- Grips 3 mm tool shanks in the nose of a precision spindle that turns at 60,000 rpm.
- Datum: the mouth of the shaft's taper. The taper is 9.5 mm there and narrows at 6 degrees a side to a 6.8 mm bore, 18.5 mm deep.
- A nut pushes the collet home. Its seat slopes 30 degrees a side, from 7.9 mm across at 5.1 mm ahead of the datum to 9.2 mm at 4.0 mm.
- The nut also draws the collet out, by a lip 3.2 to 2.5 mm ahead. The lip's opening is 9.2 mm, set 0.35 mm off centre. The collet must snap in by hand and stay in the nut.
- Loads: an estimated 3.8 kN from the nut; on the tool, 0.056 Nm, 50 N of thrust, or 50 N sideways 10 mm ahead of the spindle.
- Coolant and fine swarf reach it.
- 3,000 a year.

A collet has to close evenly on the shank and spring open again, hence hardened spring steel. It is turned, slit with a saw, hardened, then ground on both cones and in the bore, since these faces set the tool's runout.

Eight slits, 0.4 mm wide, run in from alternate ends, four from each. Each stops 2 mm short of the far end, so the collet stays in one piece while both ends can close.

The 3 mm bore grips over the front 11 mm, nearest the cutting force. Behind that it opens to 4 mm, which leaves less to grind.

The 9.4 mm head is 0.2 mm larger than the lip's opening, so it squeezes through and stays. Behind it, a groove 1.6 mm wide and 8.2 mm across gives the lip room to pull. This is the weakest section under the nut's push: 37 mm² remains between the slits, and 3,800 / 37 = 103 MPa.

The part in build123d (millimetres):

```python
"""Collet. It stands on its front face, z = 0, and z runs to the rear. The brief's datum, the mouth of the shaft's taper, is at z = 5.3 (GAUGE_X)."""

from math import hypot, radians, tan
from build123d import *

BODY_D = 30
PIN_D = 3
GAUGE_D, GAUGE_X, COLLET_L = 9.5, 5.3, 16
TAPER, HEAD_TAPER = 2 * tan(radians(6)), 2 * tan(radians(30))
HEAD_D, HEAD_L, NECK_W = 9.4, 1.5, 1.6
COLLET_GROOVE = (8.2, HEAD_L, NECK_W)
CONE_Z = HEAD_L + NECK_W
CONE_D, FACE_D = GAUGE_D + TAPER * (GAUGE_X - CONE_Z), HEAD_D - HEAD_TAPER * HEAD_L
GRIP_L, COLLET_BACK_BORE, SLIT_W, SLIT_L = 11, 4, 0.4, 14
COLLET = ([(FACE_D, 0), (HEAD_D, HEAD_L), (HEAD_D, CONE_Z), (CONE_D, CONE_Z),
           (GAUGE_D - TAPER * (COLLET_L - GAUGE_X), COLLET_L)],
          [(PIN_D, 0), (PIN_D, GRIP_L), (COLLET_BACK_BORE, GRIP_L + 0.2), (COLLET_BACK_BORE, COLLET_L)])


def chamfered(section):
    """The outside and the inside of a section, with two points in place of each chamfered corner."""
    outside, inside = section
    loop, corners = outside + inside[::-1], []
    for k, (d, z, *size) in enumerate(loop):
        legs = [(p[0] - d, p[1] - z) for p in (loop[k - 1], loop[(k + 1) % len(loop)])]
        corners.append([(d + c * u / hypot(u / 2, w), z + c * w / hypot(u / 2, w)) for c in size for u, w in legs] or [(d, z)])
    return sum(corners[:len(outside)], []), sum(corners[len(outside):], [])[::-1]


def half_section(section):
    outside, inside = chamfered(section)
    with BuildSketch(Plane.XZ) as sketch:
        Polygon(*[(d / 2, z) for d, z in outside + inside[::-1]], align=None)
    return sketch.sketch


def ring(outside, bore, z, width, mode=Mode.ADD):
    with BuildSketch(Plane.XY.offset(z)) as sketch:
        Circle(outside / 2)
        Circle(bore / 2, mode=Mode.SUBTRACT)
    extrude(sketch.sketch, width, mode=mode)


def groove(d, z, width):
    ring(2 * BODY_D, d, z, width, Mode.SUBTRACT)


with BuildPart() as collet:
    revolve(half_section(COLLET), Axis.Z)
    groove(*COLLET_GROOVE)
    for z, angle in ((SLIT_L / 2, 0), (COLLET_L - SLIT_L / 2, 45)):  # four slits from each end
        with Locations((0, 0, z)), PolarLocations(0, 2, angle, 180):
            Box(2 * GAUGE_D, SLIT_W, SLIT_L, mode=Mode.SUBTRACT)

result = collet.part
```
